A cart pusher's hood is held open by a telescopic stay. Design the anchor for the stay's lower eye, on the right fender.

The fender is a flat, horizontal steel sheet from 250 to 330 mm off the machine's centre line. The eye's axis runs across the machine, 88 mm above the fender. The eye is 19.6 mm wide, and its inner face is 286 mm from the centre line. It turns on a shoulder screw, 8 mm in diameter and 20 mm long, with 11 mm of M6 thread. The screw goes in from outside, so the anchor must be on the inner side.

With the hood open, the stay points forward and 21 degrees up. A hand on the hood can put 300 N along it. Expect damp air. Quantity: 600 a year.

The load runs mostly fore and aft, so I stand a plate on edge in that direction. It is laser-cut S235, 10 mm thick, with one tapped hole. It is welded to the fender and coated with the chassis.

The thickness gives the M6 screw 10 mm of thread without a nut, so it can be fitted from one side. The hole is 88 mm up, and the plate ends 12 mm above it with rounded corners.

The foot is 50 mm long and the top 24 mm, because the moment grows toward the weld. There it is 300 x cos 21° x 0.088 = 24.6 N m. On a modulus of 10 x 50² / 6 = 4,167 mm³ that gives about 6 MPa. The eye also pulls 15 mm off the plate's middle, and the thick section resists that twist.

The part in build123d (millimetres):

```python
"""Fender lug. Carries the strut's foot. Origin: the middle of its welded edge, on the inner face; x points forward, y up and z outward, to the eye."""

from build123d import *

T_FLANGE = 10
FENDER_Z = 345
LOCK_Z = 433
CUT = Mode.SUBTRACT


def flat(plane, point):
    """A point in space as seen on a plane; one that is given in the plane stays."""
    return tuple(plane.to_local_coords(Vector(point)))[:2] if len(tuple(point)) == 3 else point


def pierce(sheet, spots, d, t):
    """Round holes through the sheet that lies on the plane."""
    with BuildSketch(sheet) as holes:
        with Locations(*[flat(sheet, p) for p in spots]):
            Circle(d / 2)
    extrude(holes.sketch, t, sheet.z_dir, mode=CUT)


height, foot, tip = LOCK_Z - FENDER_Z, 25, 12
with BuildPart() as lug:
    with BuildSketch() as outline:
        Polygon((-foot, 0), (foot, 0), (tip, height + tip), (-tip, height + tip), align=None)
        fillet(outline.vertices().group_by(Axis.Y)[-1], 10)
    extrude(amount=T_FLANGE)
    pierce(Plane.XY, [(0, height)], 6, T_FLANGE)

result = lug.part
```
